- Rear half of a toy hippo's flat body, tail included, and the base for both hind leg posts.
- Measured from the middle between the crank axles, on the centre plane; x forward, z up, y left.
- It hangs on a cradle peg at x -34.8, z -18: a hexagon 4 mm across flats, stretched 2 mm along x, reaching from y = +1 to -3.5.
- Posts and straps seat on both sides at y = ±1. They have push-fit sockets for 3 mm pegs, 3.2 mm deep, at (-35, 9), (-35, 3) and (-8.3, 17).
- The gear case reaches back to x -30 and up to z 10, with a 9 mm corner radius. Its turret reaches x -9.5, z 14. The mast reaches x -3, and a hinge above z 22 reaches x -6.4.
- A child may press 10 N down on the tail's tip.
- Room behind: to x -65.
- Yearly need: 50,000.

The tail is the weak place. It is part of the outline and as thick as the plate, 2 mm, which the seats at y = ±1 fix. About 4.5 mm from its tip it is 2.7 mm deep, so 10 N gives 45 / (2 x 2.7² / 6) = 19 MPa. ABS yields at about twice that. The tail widens toward the body.

Injection moulding, parted in the middle of the plate, forms the pegs on both faces in one shot. They are 3 mm across and 3 mm long, 0.2 mm short of their sockets' floors, so posts and straps seat on the plate. The two under each post keep it from turning.

Round the cradle's peg a 2.5 mm boss makes the socket 4.5 mm deep. Only its long flats grip, so it can be pushed on by hand. The plate ends 0.2 mm short of the case and 0.7 mm short of the mast.

CAD program (CadQuery, mm):

```python
"""Hippo rump, drawn in side view from the brief's origin: X is forward, Y is up (the brief's z), and Z points to the animal's right (the brief's -y)."""

import math
import cadquery as cq

DRAFT = 1
LEAD_IN = 0.3
GAP = 0.2  # end play, and room between pieces that stand still
PEG_D = 3  # the plate's round pegs
PEG_L = 3
PEG_PITCH = 6  # between the two pegs under a post, which keep it from turning
GRIP_PLAY = 0.05
KEY_GRIP, KEY_RELIEF = 0.07, 0.2  # a hexagon is gripped by two crowned flats and guided by the other four, and its corners stand free
KEY_LAND = 2  # only the far end of its socket grips
CASE_X = 30
CASE_TOP = 10
CASE_BOTTOM = -18
CASE_TOP_R = 9
TURRET_X = 9.5
TURRET_TOP = 14
HINGE_Z = 25.5
MAST_L = 6
LUG_X = 34.8
LUG_D = 6.4
LUG_AF = 4
LUG_STRETCH = 2
PLATE_T = 2
PLATE_BOSS_L, PLATE_BOSS_H = 9, 2.5
HINGE_ROOM_X, HINGE_ROOM_Z = 7.5, 22
GATE_ROOM = 0.7  # between the mast and the plates' gated edges
STRAP_X = 8.3
STRAP_Z = 17
POST_X, POST_Z = 35, 9
HIPPO_RUMP = [(0, 25), (-20, 25.5), (-32.5, 24.5), (-39, 23), (-46, 19)]
HIPPO_TAIL = [[(-46, 19), (-52, 17.5), (-56.5, 14.5)], [(-56.5, 14.5), (-56.2, 13.6), (-55.3, 13.6)], [(-55.3, 13.6), (-52, 14.8), (-49, 14.5)]]
HIPPO_HAUNCH = [(-49, 14.5), (-51, 10.5), (-52, 5), (-50.5, -2), (-46, -10), (-38, -18), (-30, -20.5)]


def polar(length, angle, start=(0, 0)):
    return start[0] + length * math.cos(math.radians(angle)), start[1] + length * math.sin(math.radians(angle))


def hexagon(across, stretch=0):
    """The corners of a hexagon of this size across flats, one on +X, drawn out along X by stretch."""
    return [(x + math.copysign(stretch / 2, x), y) for x, y in (polar(across / math.sqrt(3), 60 * k) for k in range(6))]


def key_section(across, stretch=0, z=0):
    """The hole for such a hexagon. The two flats that lie along X grip it, and the others guide it."""
    corners, lands = hexagon(across + KEY_RELIEF, stretch), [hexagon(across + fit, stretch) for fit in (GRIP_PLAY, GRIP_PLAY, -KEY_GRIP) * 2]
    arcs = []
    for k, land in enumerate(lands):
        middle = [(a + b) / 2 for a, b in zip(land[k - 1], land[k])]
        arcs.append(cq.Edge.makeThreePointArc(*(cq.Vector(x, y, z) for x, y in (corners[k - 1], middle, corners[k]))))
    return cq.Wire.assembleEdges(arcs)


def key_socket(across, depth, stretch=0):
    """The room of a push fit on +Z that carries torque, with a lead-in and a slip fit at its mouth."""
    flares = (0, 2 * LEAD_IN), (LEAD_IN, 2 * KEY_GRIP), (depth - KEY_LAND, 0), (depth, 0)
    room = cq.Solid.makeLoft([key_section(across + flare, stretch, z) for z, flare in flares], True)
    return cq.Workplane(obj=room)


STRAP_PEGS = [(STRAP_X, STRAP_Z)]
HIPPO_PEGS = STRAP_PEGS + [(POST_X, POST_Z), (POST_X, POST_Z - PEG_PITCH)]
way = -1

plate = cq.Workplane("XY").spline(HIPPO_RUMP)
for start, middle, end in HIPPO_TAIL:
    plate = plate.threePointArc(middle, end)
plate = (
    plate.spline(HIPPO_HAUNCH[1:], includeCurrent=True)
    .lineTo(way * CASE_X, 0)
    .lineTo(HIPPO_RUMP[0][0], 0)
    .close()
    .extrude(PLATE_T / 2, both=True)
)

# room for the case, the turret, the mast and the hinge
case = (
    cq.Workplane("XY")
    .box(2 * (CASE_X + GAP), 2 * CASE_X, 2 * PLATE_T, centered=(True, False, True))
    .translate((0, CASE_TOP + GAP - 2 * CASE_X, 0))
    .edges("|Z and >Y")
    .fillet(CASE_TOP_R + GAP)
)
turret = cq.Workplane("XY").box(2 * (TURRET_X + GAP), TURRET_TOP + GAP, 2 * PLATE_T, centered=(True, False, True))
mast = cq.Workplane("XY").box(MAST_L + 2 * GATE_ROOM, 2 * HINGE_Z, 2 * PLATE_T)
hinge = (
    cq.Workplane("XY", origin=(0, HINGE_ROOM_Z, 0))
    .box(2 * HINGE_ROOM_X, HINGE_Z, 2 * PLATE_T, centered=(True, False, True))
)
plate = plate.cut(case).cut(turret).cut(mast).cut(hinge)

# the boss and its key socket
foot = (
    cq.Workplane("XY", origin=(way * LUG_X, CASE_BOTTOM, 0))
    .slot2D(PLATE_BOSS_L, LUG_D)
    .extrude(PLATE_T / 2, both=True)
)
boss = (
    cq.Workplane("XY", origin=(way * LUG_X, CASE_BOTTOM, PLATE_T / 2))
    .slot2D(PLATE_BOSS_L, LUG_D)
    .extrude(PLATE_BOSS_H, taper=DRAFT)
)
socket = key_socket(LUG_AF, PLATE_T + PLATE_BOSS_H, LUG_STRETCH).translate((way * LUG_X, CASE_BOTTOM, -PLATE_T / 2))
plate = plate.union(foot).union(boss).cut(socket)

# round pegs on both sides
pegs = (
    cq.Workplane("XY", origin=(0, 0, -PLATE_T / 2 - PEG_L))
    .pushPoints([(way * x, y) for x, y in HIPPO_PEGS])
    .circle(PEG_D / 2)
    .extrude(PLATE_T + 2 * PEG_L)
    .edges("%CIRCLE")
    .chamfer(LEAD_IN)
)

result = plate.union(pegs)
```
